Wheels, gears and brackets on a small robot all have to be fixed to the same thin axles. One common part does this, 19 times in each robot, and one robot is built a year.

- Axle: 4.7 mm steel with a 0.5 mm deep flat along its length.
- Mating pieces: 2 to 6 mm thick, with an 8 mm centre hole and four clearance holes for 6-32 screws on a 16 mm circle.
- Datum: the mating piece's inner face. At the tightest place a bearing's flange lies 8.1 mm behind it.
- Torque: 2.9 N m, when one wheel carries half the robot and is about to slip.
- Students must be able to take it off and refit it with a hex key.

Everything here is round about the axle, so the hub is turned from 6061-T6 bar, and its screw holes are made in a jig.

The flange is 24 mm across and 8 mm long, which leaves 0.1 mm of play to the bearing. A 7.9 mm pilot centres the mating piece. It is 2 mm long, so it doesn't stand proud of the thinnest one. Four tapped 6-32 holes take the screws.

An M4 set screw bears on the axle's flat. If its tip carries the torque 1.25 mm off centre, the force is 2.9 / 0.00125 = 2,320 N, about 49 MPa in 7.5 mm of aluminium thread. Its hole runs midway between two of the tapped holes, with 1.9 mm of metal on each side. The bore is reamed to 4.76 mm.

The part in CadQuery (millimetres):

```python
"""Axle hub."""

import cadquery as cq

PATTERN_R = 8
SCREW_D = 3.5
AXLE_BORE = 4.76
HUB_D, HUB_L, PILOT_D, PILOT_L = 24, 8, 7.9, 2
CHAMFER = 0.3


def turned_section(steps, bore, edge=CHAMFER, start=0):
    """Half section of a turned piece from its (diameter, length) steps, chamfered at both ends, inside and outside."""
    points, z = [], start
    for diameter, length in steps:
        points += [(diameter / 2, z), (diameter / 2, z + length)]
        z += length
    first, last = points[0][0], points[-1][0]
    points = [(first - edge, start), (first, start + edge), *points[1:-1], (last, z - edge), (last - edge, z)]
    inside = [(bore / 2 + edge, z), (bore / 2, z - edge), (bore / 2, start + edge), (bore / 2 + edge, start)]
    return cq.Workplane("XZ").polyline(points + inside).close()


def cross_hole(diameter, z, depth):
    """A radial hole from the axis out along +X."""
    return cq.Workplane("YZ", origin=(0, 0, z)).circle(diameter / 2).extrude(depth)


screw_holes = (
    cq.Workplane("XY")
    .polarArray(PATTERN_R, 45, 360, 4)
    .circle(SCREW_D / 2)
    .extrude(-HUB_L)
)

result = (
    turned_section([(HUB_D, HUB_L), (PILOT_D, PILOT_L)], AXLE_BORE, start=-HUB_L)
    .revolve(360, (0, 0), (0, 1))
    .cut(screw_holes)
    .cut(cross_hole(4, -HUB_L / 2, HUB_D))
)
```
